One nut holds a ball screw in its thrust bearings, by pressing a collar against their inner rings. If it loosens, the stage gains play.

- Thread on the screw: M12 x 1.
- The collar's end face, 15 outside and 12 inside, is the datum.
- The nut turns inside a 21 mm bore, and a coupling begins 11.5 from the collar.
- It is tightened to 10 N m with a socket from the coupling's side, before the coupling is fitted.
- It must be locked without harm to the screw's thread, by a brass-tipped M3 set screw. A key can reach that from the side only further than 6.5 from the collar.
- Thrust 2,260 N either way, with many reversals.
- Needed: 600 a year.

At 10 N m an M12 thread clamps with about 10 / (0.2 x 0.012) = 4.2 kN, well over the 2.26 kN thrust, so the joint stays closed when the load reverses.

The nut is turned from C45, with thread and clamping face cut in one chucking so that it presses the collar squarely. It is 20 mm across, 0.5 mm clear of the bore all round, and 11 mm long, 0.5 mm short of the coupling.

There is no room for a hexagon, so a socket drives it through four notches in the outer end, each 4 mm wide, 4 mm long and 2 mm deep. They leave 2 mm of wall over the thread.

The M3 hole lies 2.5 mm from that end, 8.5 mm from the collar, where a key reaches it. It sits at 45°, between two notches. The nut is blackened.

The part in FreeCAD (millimetres):

```python
"""Locknut. The notched outer end lies on z = 0, the face that presses the collar on z = 11."""

import math
import FreeCAD as App
import Part
from FreeCAD import Vector

EDGE = 0.5  # chamfer on the two outer rims
JOURNAL_D = 12
LOCKNUT_D, LOCKNUT_L = 20, 11
NOTCH_W, NOTCH_DEEP, NOTCH_L, NOTCH_R = 4, 2, 4, 1.6  # for a locknut socket
GRUB_THREAD = 3
GRUB_Z = 2.5
GRUB_ANGLE = 45


def polar(r, angle):
    return r * math.cos(math.radians(angle)), r * math.sin(math.radians(angle))


nut = Part.makeCylinder(LOCKNUT_D / 2, LOCKNUT_L)
nut = nut.makeChamfer(EDGE, [e for e in nut.Edges if isinstance(e.Curve, Part.Circle)])
nut = nut.cut(Part.makeCylinder(JOURNAL_D / 2, LOCKNUT_L))  # M12 x 1

notch = Part.makeBox(LOCKNUT_D, NOTCH_W, NOTCH_L, Vector(LOCKNUT_D / 2 - NOTCH_DEEP, -NOTCH_W / 2, 0))
notch = notch.makeFillet(NOTCH_R, [e for e in notch.Edges if e.BoundBox.ZLength > NOTCH_L / 2])
for i in range(4):
    nut = nut.cut(notch.rotated(Vector(0, 0, 0), Vector(0, 0, 1), i * 90))

grub = Part.makeCylinder(GRUB_THREAD / 2, LOCKNUT_D, Vector(0, 0, GRUB_Z), Vector(*polar(1, GRUB_ANGLE), 0))
nut = nut.cut(grub)

result = nut
Part.show(result)
```
